This is the base of a 616 kg stamping die, and a press clamps it to its bolster at front and rear; each clamp needs 25 mm to grip. With the die's centre as datum and y towards the rear, two 30 mm locating pins stand in the bolster at x = ±108, y = -243, and the base is drawn forward against them. Three steel bars, 45 wide and 476 long front to back, stand on it at x = 0 and ±188, starting 40 mm above the bolster. They have M10 threads at (±188, ±100) and (0, ±189) and 10 mm dowel holes at (±188, ±180), and carry a die shoe of 630 x 476. Each stroke presses down with 175 kN. Nothing may stand below the underside, and the space is 700 x 720 mm. Twelve are needed a year, for an oily shop.

The load is light for its area: 175,000 N over three bars of 45 x 476 mm is 2.7 MPa. Mild steel S235 will do, flame-cut, stress-relieved, milled and ground flat on both faces.

The plate is 630 x 540 x 40. At 540 it stands out 32 mm past the bars at front and rear, which gives the clamps their grip.

Two V notches meet the pins. Their 58 mm mouths leave 14 mm a side for lead-in, and the flanks close on a 30 mm pin with its centre 243 mm from the die's. The root radius is 10 mm, less than the pin's 15, so the pin seats on the flanks and not in the root.

The M10 screws come from below. Their counterbores are 15 deep for heads of 10, so nothing touches the bolster, and 25 mm of metal stays under each head. The dowel holes go right through, so they can be reamed in line with the bars.

The model, in build123d:

```python
"""Clamping plate."""

from build123d import *

def pairs(*spots):
    """Each spot, and its twin across the x axis."""
    return [(x, side * y) for x, y in spots for side in (-1, 1)]


def corners(x, y):
    return pairs((-x, y), (x, y))


def rect(x0, x1, y0, y1):
    return [(x0, y0), (x1, y0), (x1, y1), (x0, y1)]


CLEAR = {6: 6.6, 8: 9, 10: 11}
CBORE = {6: 11, 8: 15, 10: 18}
LENGTH = 630
WIDTH = 540
BASE_T = 40
CORNER, EDGE = 4, 2  # chamfers of the plate's corners and rims
VEE_X, VEE_MOUTH, VEE_DEPTH, VEE_R = 108, 58, 62, 10  # notches for the bolster's locating pins
PARALLEL_X = 188
PARALLEL_SCREW = 100
BASE_DOWEL = 180
MIDDLE_SCREW = 189
PARALLEL_SCREWS = corners(PARALLEL_X, PARALLEL_SCREW) + pairs((0, MIDDLE_SCREW))
BASE_DOWELS = corners(PARALLEL_X, BASE_DOWEL)
SINK = 15  # counterbores of the M10 screws
PUNCH_R = 1
PLATE_CORNER, PLATE_EDGE = 3, 1


def outline(points, radius=0, grow=0):
    """A polygon, grown or shrunk all round, with rounded corners."""
    with BuildSketch() as sketch:
        Polygon(*points, align=None)
        if grow:
            offset(amount=grow, kind=Kind.INTERSECTION)
        if radius:
            fillet(sketch.vertices(), radius + grow)
    return sketch.sketch


def plan(span, width, corner=PLATE_CORNER):
    """A plate's outline, with chamfered corners."""
    with BuildSketch() as sketch:
        Polygon(*rect(*span, -width / 2, width / 2), align=None)
        chamfer(sketch.vertices(), corner)
    return sketch.sketch


def slab(sketch, thickness, edge=PLATE_EDGE):
    """A plate with both rims chamfered."""
    with BuildPart() as part:
        extrude(sketch, thickness, dir=(0, 0, 1))
        rims = part.edges().group_by(Axis.Z)
        chamfer(rims[0] + rims[-1], edge)
    return part.part


def holes(spots, d, z, depth):
    """Upright holes from level z: upward, or downward if the depth is negative."""
    with Locations(*[(x, y, z + depth / 2) for x, y in spots]):
        Cylinder(d / 2, abs(depth), mode=Mode.SUBTRACT)


def windows(shapes, height, radius=PUNCH_R, grow=0, z=0):
    for points in shapes:
        extrude(Pos(Z=z) * outline(points, radius, grow), height, dir=(0, 0, 1), mode=Mode.SUBTRACT)


def vee(x):
    """A locating notch, drawn on past the plate's edge."""
    return [(x - VEE_MOUTH, -WIDTH / 2 - VEE_DEPTH), (x + VEE_MOUTH, -WIDTH / 2 - VEE_DEPTH), (x, VEE_DEPTH - WIDTH / 2)]


with BuildPart() as part:
    add(slab(plan((-LENGTH / 2, LENGTH / 2), WIDTH, CORNER), BASE_T, EDGE))
    windows([vee(-VEE_X), vee(VEE_X)], BASE_T, VEE_R)
    holes(PARALLEL_SCREWS, CLEAR[10], 0, BASE_T)
    holes(PARALLEL_SCREWS, CBORE[10], 0, SINK)
    holes(BASE_DOWELS, 10, 0, BASE_T)

result = part.part
```
